The middle shell is the frame of a small indoor robot servo, between two lids at z 5.5 and 28.5, x −11.25 to 35.25 and y ±14.25 from the output axis at the case's back; lid screws of 2.5 mm enter at x −8 and 32, y ±11. In front it holds a 10x2.5 bearing from z 19.6, gear pins of 1, 1.5 and 2 mm at (17.80, −4.27), (20.31, 3.90) and (10.71, 3.90) under 240 N, and 2 mm dowels at (−2, −11.5) and (32.2, 2.5); behind, a 17 mm motor at (24.5, 0), face at z 20.9, nose 6 mm, M2 screws at y ±5.5, and a board at z 13 to 14 with holes at (−7.6, ±6) and (−1.9, ±9.6). Robot frames take M2.5 tapping screws at z 11 and 23, x 4 and 28 on both sides and y ±8 on the far end. A status light's lens, 4.8x2.8 mm at its face and 2.2 mm long, is glued into the near end at y 0, z 11.4, and a cable cover snaps into the back lid, its barbs reaching out to x 8.7 and 19.8 at z 5.8 and up to z 6 at x 9.1 and 19.4, on both sides; 100,000 a year.

The motor, the inner bearing and the gear pins all sit in this one piece, so a single mould fixes the distances between them. I mould it in PA6-GF30, which is stiff enough to hold pressed pins.

A 1.2 mm deck divides it into a gear room in front and a motor and board room behind, each cored from its own side with 0.6° of draft. The outside has no draft, since four slides form it together with the frame holes.

Pin and dowel seats are 1.2% under size. The gear pins' seats are 2.5 to 4.5 mm deep, in bosses on the deck, the 2 mm pin's reaching below it, because the deck alone is too thin to hold a pin upright. The bearing presses down to a 0.8 mm lip.

Walls are 1.4 mm, too thin for a tapping screw, so ribs behind the frame holes give 4 mm of depth and leave 0.9 mm closed. Two slots between each pair of holes core the ribs out. Pegs centre the board, and a 110° cradle stands round the motor, 0.2 mm clear of it.

The part in CadQuery (millimetres):

```python
"""Middle shell."""

import cadquery as cq
from math import acos, atan2, cos, degrees, dist, radians, sin, tan

length, width, depth = 46.5, 28.5, 34
horn_end = -11.25
label_end = horn_end + length
mid_x = horn_end + length / 2
corner_chamfer = 2
back_seam = 5.5
front_seam = depth - back_seam
screw_pitch = (40, 22)
corners = [(mid_x + i * screw_pitch[0] / 2, j * screw_pitch[1] / 2) for i in (-1, 1) for j in (-1, 1)]
draft = 0.6
wall = 1.4
skin = 1.2
rim, lip_h, lip_play = 0.8, 0.8, 0.1  # rebated joint between the shells
post_r, post_hole_d = 2.3, 2.15  # corner posts
lead_in, blend_r = 0.3, 0.4
dowels = [(-2, -11.5), (32.2, 2.5)]
dowel_d = 2
dowel_z = 21.8
dowel_boss_d = 4.2
pin_press = 0.012
pin_lead = 0.15
pilot_d = 2.1
pilot_depth = 4
slot_depth = 2.6
pilot_rise = 12
side_holes_x, end_holes_y = (4, 28), (-8, 8)
slot_length, slot_w, slot_pitch = 7.8, 0.85, 1.85
hole_floor = 0.9
pad_w, pad_depth, pad_h, pad_r = 4.5, pilot_depth + hole_floor, 16.4, 1.6  # ribs behind the mounting holes
band_x0, band_x1 = 9, 19.5
band_x, band_w = (band_x0 + band_x1) / 2, band_x1 - band_x0
notch_h = 0.6
cover_gap = 0.15
# Gears: module, teeth
motor_pinion = (0.3, 9)
wheel_1, wheel_1_z0 = (0.3, 44), 25.1
pinion_1 = (0.3, 10)
wheel_2 = (0.3, 47)
pinion_2, pinion_2_z0 = (0.4, 12), 26.7
wheel_3 = (0.4, 36)
pinion_3, pinion_3_z0 = (0.4, 12), 22.4
output_wheel = (0.4, 45)
gear_3_bearing = 20  # degrees from +x, seen from the output axis
bush_1_head_h, bush_2_head_h = 0.4, 1.8  # gear 2's head reaches down past wheel 1; gear 3's is sunk in its wheel
# Stages: z0, pin_d, pin_length, pin_top, boss_d
stage_1 = (wheel_1_z0 - bush_1_head_h, 1, 11, 33.1, 3.2)
stage_2 = (pinion_2_z0 - bush_2_head_h, 1.5, 11, 33.1, 3.6)
stage_3 = (pinion_3_z0, 2, 14, 31.8, 4)
end_float = 0.1
bearing_d = 10
bearing_w = 2.5
deck_top, deck_t = 22.1, 1.2
deck_under = deck_top - deck_t
inner_bearing_z = deck_top - bearing_w
bearing_lip_d, bearing_lip_t, bearing_boss_d, bearing_press = 8.8, 0.8, 12.6, 0.04
motor_x = 24.5
motor_d = 17
nose_d = 6
nose_play = 0.02
motor_screw_pitch = 11
motor_screw_hole_d = 2.4
motor_screws = [(motor_x, j * motor_screw_pitch / 2) for j in (-1, 1)]
motor_pad_d, motor_pad_top = 4.4, 22.8  # under the screws' heads
cradle_t, cradle_h, cradle_arc, motor_play = 1.1, 4, 110, 0.2
board_z = 13
board_t = 1
board_top = board_z + board_t
ledge_t, ledge_reach, side_ledges_x = 1.2, 1.8, (7.9, 20.6)
board_pegs, peg_hole_d, peg_play, peg_length, peg_boss_d = [(-7.6, j * 6) for j in (-1, 1)], 1.6, 0.05, 1.6, 2.8
board_screws = [(-1.9, j * 9.6) for j in (-1, 1)]
board_screw_length = 6.5
board_pilot_d = 1.8
board_boss_d = 4.4
lens_z = 11.4
lens_face = (5, 3)
lens_stem = (4, 2)
lens_face_t = 0.8
lens_length = 2.2


def polar(r, angle, about=(0, 0)):
    return about[0] + r * cos(radians(angle)), about[1] + r * sin(radians(angle))


def heading(a, b):
    return degrees(atan2(b[1] - a[1], b[0] - a[0]))


def centres(wheel, pinion):
    return wheel[0] * (wheel[1] + pinion[1]) / 2


output_at, motor_at = (0, 0), (motor_x, 0)
gear_3_at = polar(centres(output_wheel, pinion_3), gear_3_bearing)
gear_2_at = polar(centres(wheel_3, pinion_2), 0, gear_3_at)
to_gear_1, to_motor, gear_1_to_motor = centres(wheel_2, pinion_1), dist(gear_2_at, motor_at), centres(wheel_1, motor_pinion)
spread = degrees(acos((to_gear_1**2 + to_motor**2 - gear_1_to_motor**2) / (2 * to_gear_1 * to_motor)))
gear_1_at = polar(to_gear_1, heading(gear_2_at, motor_at) - spread, gear_2_at)
arbors = [(stage_1, gear_1_at), (stage_2, gear_2_at), (stage_3, gear_3_at)]


def case_plan(inset=0):
    """The case seen along the axis, or a line that far inside it."""
    return (
        cq.Sketch()
        .push([(mid_x, 0)])
        .rect(length - 2 * inset, width - 2 * inset)
        .reset()
        .vertices()
        .chamfer(corner_chamfer - inset * (2 - 2**0.5))
    )


def room_plan(inset, corner_r, blend):
    """The room inside a shell, between its corner posts, centred on the origin."""
    reach = 6
    return (
        cq.Sketch()
        .rect(length - 2 * inset, width - 2 * inset)
        .rarray(screw_pitch[0] + 2 * reach, screw_pitch[1] + 2 * reach, 2, 2)
        .rect(2 * (reach + corner_r), 2 * (reach + corner_r), mode="s")
        .reset()
        .vertices("not(<X or >X or <Y or >Y)")
        .fillet(corner_r)
        .reset()
        .vertices("<X or >X or <Y or >Y")
        .fillet(blend)
    )


def pad_plan():
    """The ribs behind the mounting holes; they run out through the walls."""
    return (
        cq.Sketch()
        .push([(x, j * width / 2) for x in side_holes_x for j in (-1, 1)])
        .rect(pad_w, 2 * pad_depth)
        .reset()
        .push([(label_end, y) for y in end_holes_y])
        .rect(2 * pad_depth, pad_w)
        .reset()
        .vertices()
        .fillet(pad_r)
    )


def drafted(plan, z0, z1, angle=draft):
    """Extrudes a plan from z0 to z1, narrowing on the way."""
    return cq.Workplane(origin=(0, 0, z0)).placeSketch(plan).extrude(z1 - z0, taper=angle)


def hollow(inset, corner_r, rim_z, floor_z):
    """The core of a shell from its rim to its floor, with draft and blended corners."""
    lean = abs(floor_z - rim_z) * tan(radians(draft))
    mouth = room_plan(inset, corner_r, 1.5 * blend_r)
    floor = room_plan(inset + lean, corner_r + lean, 1.5 * blend_r - lean)
    return (
        cq.Workplane(origin=(mid_x, 0, rim_z))
        .placeSketch(mouth, floor.moved(cq.Location(cq.Vector(0, 0, floor_z - rim_z))))
        .loft(ruled=True)
        .faces("<Z" if floor_z < rim_z else ">Z")
        .edges()
        .fillet(blend_r)
    )


def turned(points, at=((0, 0),)):
    """Revolves a section of (radius, z) points about upright axes."""
    body = cq.Workplane("XZ").polyline(points).close().revolve(360, (0, 0, 0), (0, 1, 0)).val()
    return cq.Workplane().pushPoints(at).eachpoint(lambda loc: body.moved(loc))


def boss(at, d, z0, z1, angle=draft):
    """Round bosses or recesses, d across at z0 and narrowing toward z1."""
    return turned([(0, z0), (d / 2, z0), (d / 2 - abs(z1 - z0) * tan(radians(angle)), z1), (0, z1)], at)


def seat(at, d, z0, z1, lead=lead_in, angle=0):
    """Holes from a chamfered mouth at z0 to z1."""
    way, lean = 1 if z1 > z0 else -1, (abs(z1 - z0) - lead) * tan(radians(angle))
    return turned([(0, z0), (d / 2 + lead, z0), (d / 2, z0 + way * lead), (d / 2 - lean, z1), (0, z1)], at)


def dowel_bosses():
    """The dowels' bosses in plan, each run into its wall."""
    (x1, y1), (x2, y2) = dowels
    return (
        cq.Sketch()
        .push([(x1, y1 - dowel_boss_d / 2)])
        .slot(dowel_boss_d, dowel_boss_d, 90)
        .reset()
        .push([(x2 + dowel_boss_d / 2, y2)])
        .slot(dowel_boss_d, dowel_boss_d)
        .reset()
    )


within = drafted(case_plan(rim + 0.1), back_seam, front_seam, 0)
shell = drafted(case_plan(), back_seam, front_seam, 0)

# Gear room above the deck, motor and board room below it, each with its rebate
shell = (
    shell.cut(hollow(wall, post_r, front_seam, deck_top))
    .cut(hollow(wall, post_r, back_seam, deck_under))
    .cut(drafted(case_plan(rim), front_seam, front_seam - lip_h, 3))
    .cut(drafted(case_plan(rim), back_seam, back_seam + lip_h, 3))
    .union(within.intersect(drafted(pad_plan(), deck_top, (depth + pad_h) / 2)))
    .union(within.intersect(drafted(pad_plan(), deck_under, (depth - pad_h) / 2)))
)

# Ledges, pegs and screw bosses for the board
sides = [(x, j * (width / 2 - 1 - ledge_reach / 2)) for x in (*side_ledges_x, board_screws[0][0]) for j in (-1, 1)]
ends = [(horn_end + 1 + ledge_reach / 2, y) for _, y in board_pegs]
peg_r, peg_end = (peg_hole_d - peg_play) / 2, board_top - peg_length
peg = [(0, board_top), (peg_r, board_top), (peg_r, peg_end + lead_in), (peg_r - lead_in, peg_end), (0, peg_end)]
shell = (
    shell.union(drafted(cq.Sketch().push(sides).rect(ledge_t, ledge_reach).reset(), deck_under, board_top))
    .union(drafted(cq.Sketch().push(ends).rect(ledge_reach, ledge_t).reset(), deck_under, board_top))
    .union(boss(board_pegs, peg_boss_d, deck_under, board_top))
    .union(turned(peg, board_pegs))
    .union(boss(board_screws, board_boss_d, deck_under, board_top))
    .cut(seat(board_screws, board_pilot_d, board_top, board_z + board_screw_length + 0.7, angle=draft))
)

# Motor's cradle, nose hole and screw holes
bore_r, lean = motor_d / 2 + motor_play, cradle_h * tan(radians(draft))
cradle = (
    cq.Workplane("XZ")
    .polyline([
        (bore_r, deck_under),
        (bore_r + lean, deck_under - cradle_h),
        (bore_r + cradle_t - lean, deck_under - cradle_h),
        (bore_r + cradle_t, deck_under),
    ])
    .close()
    .revolve(cradle_arc, (0, 0, 0), (0, 1, 0))
    .rotate((0, 0, 0), (0, 0, 1), 180 - cradle_arc / 2)
    .translate((motor_x, 0, 0))
)
shell = (
    shell.union(cradle)
    .cut(seat([motor_at], nose_d + nose_play, deck_under, deck_top, pin_lead))
    .union(boss(motor_screws, motor_pad_d, deck_top, motor_pad_top))
    .cut(boss(motor_screws, motor_screw_hole_d, deck_under, motor_pad_top, 0))
)

# Seats of the inner bearing, the gear pins and the dowels
_, _, pin_3_length, pin_3_top, boss_3_d = stage_3
shell = (
    shell.union(boss([output_at], bearing_boss_d, deck_under, inner_bearing_z - bearing_lip_t))
    .union(boss([gear_3_at], boss_3_d + 0.4, deck_under, pin_3_top - pin_3_length - skin))
    .cut(seat([output_at], bearing_d - bearing_press, deck_top, inner_bearing_z))
    .cut(boss([output_at], bearing_lip_d, deck_top, inner_bearing_z - bearing_lip_t, 0))
)
for (z0, pin_d, pin_length, pin_top, boss_d), at in arbors:
    shell = shell.union(boss([at], boss_d, deck_top, z0 - end_float))
    shell = shell.cut(seat([at], pin_d * (1 - pin_press), z0 - end_float, pin_top - pin_length, pin_lead))
dowel_top = front_seam - lip_h - lip_play
shell = shell.union(within.intersect(drafted(dowel_bosses(), deck_top, dowel_top)))
shell = shell.cut(seat(dowels, dowel_d * (1 - pin_press), dowel_top, dowel_z))
for mouth in (back_seam + lip_h, front_seam - lip_h):
    shell = shell.cut(seat(corners, post_hole_d, mouth, depth / 2, angle=draft))

# Mounting holes, with two coring slots between each pair
pilots = (
    cq.Workplane("XZ")
    .pushPoints([(0, j * pilot_rise / 2) for j in (-1, 1)])
    .circle(pilot_d / 2)
    .extrude(pilot_depth)
)
slots = (
    cq.Workplane("XZ")
    .pushPoints([(i * slot_pitch / 2, 0) for i in (-1, 1)])
    .rect(slot_w, slot_length)
    .extrude(slot_depth)
    .edges("|Y")
    .fillet(0.2)
)
mounts = [(x, j * width / 2, 90 * (1 - j)) for x in side_holes_x for j in (-1, 1)]
mounts += [(label_end, y, -90) for y in end_holes_y]
for x, y, turn in mounts:
    for tool in (pilots, slots):
        shell = shell.cut(tool.rotate((0, 0, 0), (0, 0, 1), turn).translate((x, y, depth / 2)))

# Notches for the cover's barbs
notch_w = band_w + 2 * (notch_h + cover_gap)
notches = (
    cq.Workplane("XZ", origin=(band_x, 0, back_seam))
    .polyline([(-notch_w / 2, 0), (notch_w / 2, 0), (notch_w / 2 - notch_h, notch_h), (notch_h - notch_w / 2, notch_h)])
    .close()
    .extrude(width, both=True)
)
shell = shell.cut(notches)

# Window of the status light
lens_plane = cq.Workplane("YZ", origin=(horn_end, 0, lens_z))
shell = shell.cut(lens_plane.rect(*lens_face).extrude(lens_face_t).edges("|X").fillet(0.8))
lens_plane = cq.Workplane("YZ", origin=(horn_end, 0, lens_z))
shell = shell.cut(lens_plane.rect(*lens_stem).extrude(lens_length).edges("|X").fillet(0.5))

result = shell
```
